- Turns a parcel tray through 45° and carries it.
- Positions along the axis, from the rear arm's outer face: rear arm 0 to 10, bearing 12 to 20, driving lever 26.5 to 37.5, bearing 50 to 58, front arm 60 to 70, sheet flag 70 to 71.5. Loose sleeves fill 10 to 12, 20 to 26.5 and 58 to 60.
- Arms, bearings and lever have bores of 12 mm. Arms and lever have keyways for 4 x 4 x 10 keys, all at the same angle; the flag has a tongue for the same groove.
- Worst torque, with the drive at its peak and the load 67 mm behind the tray's middle, which is 119 mm behind the rear arm's: 60 N m from the rear arm, 40 N m back from the front arm, 20 N m at the lever.
- The stack must be clamped without play and come apart for repair.
- 3,000 a year, indoors.

Between rear arm and lever the shaft carries the full 60 N m. Taken as a 9.5 mm round under the keyway, it sees 16 x 60,000/(π x 9.5³) = 356 MPa. Unhardened C45 yields in shear at about 200, so by this measure it has little more than half the strength needed. Before the shaft is made, its steel must change to 42CrMo4, quenched and tempered, which yields in shear at about 430; the sizes stay. Its life at that load is to be tested.

Only the gap from 37.5 to 50 mm is open, so the shaft has a 16 mm collar there, 12.5 long. Lever and rear bearing are clamped against one side of it, front bearing and front arm against the other.

The shaft is 70.3 long and ends 0.6 mm inside the stack at both ends. An M4 screw with a washer in each end therefore presses on the parts and not on the shaft. Three keyways lie in one line, which fixes the angles of both arms and the lever to each other. The outer two run out at the ends, so the arms slide on over their keys and the flag's tongue finds its groove.

The model, in CadQuery:

```python
"""Pivot shaft, along Z from its rear end, which lies 0.6 mm inside the rear arm's outer face. The X values are places in the robot, where that face is at 47."""

import cadquery as cq

PITCH = {3: 0.5, 4: 0.7, 5: 0.8}
LEAD_IN, FIT = 0.5, 0.01  # chamfer at a fit; what comes off a keyed shaft
ARM_X = (52, 112)
BEARING_W = 8
END_TAP = 11
END_DRILL = 14
KEYS = {10: (3, 1.8, 1.4), 12: (4, 2.5, 1.8)}
SHEET_T = 1.5
PLATE_T = 10
SHAFT_D = 12
COLLAR_D = 16
UPRIGHT_X = (59, 95)
LEVER_X = 73.5
LEVER_T = 11
ARM_FACE_X = [x - PLATE_T / 2 for x in ARM_X]
FLAG_X = ARM_FACE_X[1] + PLATE_T
SHAFT_X = (ARM_FACE_X[0] + 0.6, FLAG_X + SHEET_T - 0.6)
SHAFT_KEY_X = (ARM_X[0], LEVER_X + LEVER_T / 2, ARM_X[1])
SHAFT_L = SHAFT_X[1] - SHAFT_X[0]
SHAFT_KEYWAYS = [(x - SHAFT_X[0] - PLATE_T / 2 - before, x - SHAFT_X[0] + PLATE_T / 2 + after) for x, before, after in zip(SHAFT_KEY_X, (1, 0, 0), (0, 0, 3))]


def turned(points):
    """A round piece, its section through (diameter, z) revolved about Z."""
    return cq.Workplane("XZ").polyline([(d / 2, z) for d, z in points]).close().revolve(360, (0, 0), (0, 1))


def keyway(shaft_d, z0, z1):
    """A DIN 6885 keyway on the +X side of a shaft, between the centres of its round ends."""
    width, deep, _ = KEYS[shaft_d]
    return (
        cq.Workplane("YZ")
        .workplane(offset=shaft_d / 2 - deep)
        .center(0, (z0 + z1) / 2)
        .slot2D(z1 - z0 + width, width, 90)
        .extrude(2 * deep)
    )


def tapped(d, thread, drilled):
    """A blind tapped hole, from z = 0 downward."""
    core = d - PITCH[d]
    return turned([(0, 0), (d, 0), (d, -thread), (core, -thread), (core, -drilled), (0, -drilled - 0.3 * core)])


def shaft_profile():
    d, (z0, z1) = SHAFT_D - FIT, (x - SHAFT_X[0] for x in (LEVER_X + LEVER_T, UPRIGHT_X[1] + PLATE_T - BEARING_W))
    return [(d - 1, 0), (d, LEAD_IN), (d, z0), (COLLAR_D, z0), (COLLAR_D, z1), (d, z1), (d, SHAFT_L - LEAD_IN), (d - 1, SHAFT_L)]


shaft = turned([(0, 0), *shaft_profile(), (0, SHAFT_L)])
for ends in SHAFT_KEYWAYS:
    shaft = shaft.cut(keyway(SHAFT_D, *ends))

end_hole = tapped(4, END_TAP, END_DRILL)
shaft = shaft.cut(end_hole.translate((0, 0, SHAFT_L))).cut(end_hole.mirror("XY"))

result = shaft
```
